- Job: guides the sprung carrier of a robot's drive wheel straight up and down. Two rods share one carrier.
- Datum: top face of the base plate, which is 4 mm thick with a 6.6 mm hole under the rod.
- Above: a 3 mm bridge plate, also with a 6.6 mm hole, its underside 98 mm over the datum. Only the robot's four rods hold it.
- On the rod run two PTFE-lined bushes for a 10 mm f7 shaft, centred 16.5 and 53.5 mm up. They travel 10 mm down and 2 mm up.
- Worst load: the robot leans on one wheel with 390 N, 48 mm beside the rods. Each rod takes a couple of 9.4 N m through its bushes.
- Indoors, over mopped floors; no grease.
- 480 a year.

The bushes fix the running size, 10 f7, so the rod is ground to 9.98 mm. Its length is the 98 mm between the plates.

The bridge stands on the rods alone, so I count on no help from it, and the rod's foot takes the whole 9.4 N m. With the M6 thread in it, the section there has a modulus of 85 mm³. That gives 110 MPa, against a yield of at least 190 MPa.

Stainless 303 turns and taps cleanly. It needs no plating, which would spoil the ground size.

Each end has an M6 thread 14 mm deep in a hole drilled to 17 mm, so a screw through either plate clamps before it bottoms. The thread leaves a 2 mm wall. Chamfers of 0.5 mm lead the bushes on.

The part in build123d (millimetres):

```python
"""Guide rod."""

from build123d import *

CASTER_H = 70
BASE_T = 4
DECK = CASTER_H + BASE_T
ROD_D = 9.98
BRIDGE_Z = 172
UP = (Align.CENTER, Align.CENTER, Align.MIN)
ROD_L, ROD_THREAD, ROD_PILOT = BRIDGE_Z - DECK, 14, 17

with BuildPart() as rod:
    Cylinder(ROD_D / 2, ROD_L, align=UP)
    chamfer(rod.edges().filter_by(GeomType.CIRCLE), 0.5)
    with Locations(Location((0, 0, 0), (180, 0, 0)), Pos(0, 0, ROD_L)):
        CounterBoreHole(2.5, 3, ROD_THREAD, ROD_PILOT)  # M6

result = rod.part
```
